A pallet stacker's leg is a solid bar, 100 wide and 60 high, with its underside 18 mm above the floor. Beyond its end, two 80 mm rollers sit in a rocker. We need the piece that carries the rocker's pin, one on each flank of the bar.

Measure from the bar's end face and the floor. The pin is 20 mm in diameter, 104 mm beyond the end and 40 mm up. An 8 mm cross bar lies on top of both pieces, centred over the pin, and must not stand above the leg's top at 78 mm. A fork closes over all this: its top plate is 84 mm up and its sides are 70 mm from the leg's centre line. Stay 10 mm off the floor.

Each piece carries 4.6 kN, with knocks from floor joints. Four per truck, 600 a year.

The pin hangs 104 mm past the bar, so the piece is a short cantilever. I cut it from 10 mm S355 and lap it 150 mm along the bar, which gives a long weld. At the bar's end it is 56 mm deep, from 14 to 70 mm above the floor: 4,600 x 104 / 5,227 = 92 MPa, which leaves room for knocks.

The top edge stops at 70 so that the 8 mm cross bar ends level with the leg. The lower edge rises to 26 mm at the back, which leaves 8 mm of the bar's flank below it there for a fillet. The front corners are rounded to 24 mm.

It is a flat laser-cut outline. Welding would pull two finished holes out of line, so the 20 mm holes are reamed together afterwards.

The model, in CadQuery:

```python
"""Leg cheek. x runs along the leg from the face of the truck's hood, so the bar's end is at x = 1530; y is the height above the floor."""

import cadquery as cq

STEER_Y = 250
WHEELBASE = 1384
LEG_END = 1530
LEG_CHEEK_T, LEG_CHEEK_Y, LEG_CHEEK_Z = 10, (1380, 1725), (14, 70)
ROLLER_D = 80
AXLE_D = 20
ROCKER_Y = STEER_Y + WHEELBASE

(y0, y1), (low, top) = LEG_CHEEK_Y, LEG_CHEEK_Z
cheek = (
    cq.Workplane("XY")
    .polyline([(y0, low + 12), (LEG_END, low), (y1, low), (y1, top), (y0, top)])
    .close()
    .moveTo(ROCKER_Y, ROLLER_D / 2)
    .circle(AXLE_D / 2)
    .extrude(LEG_CHEEK_T)
    .edges("|Z and >X")
    .fillet(24)
)

result = cheek
```
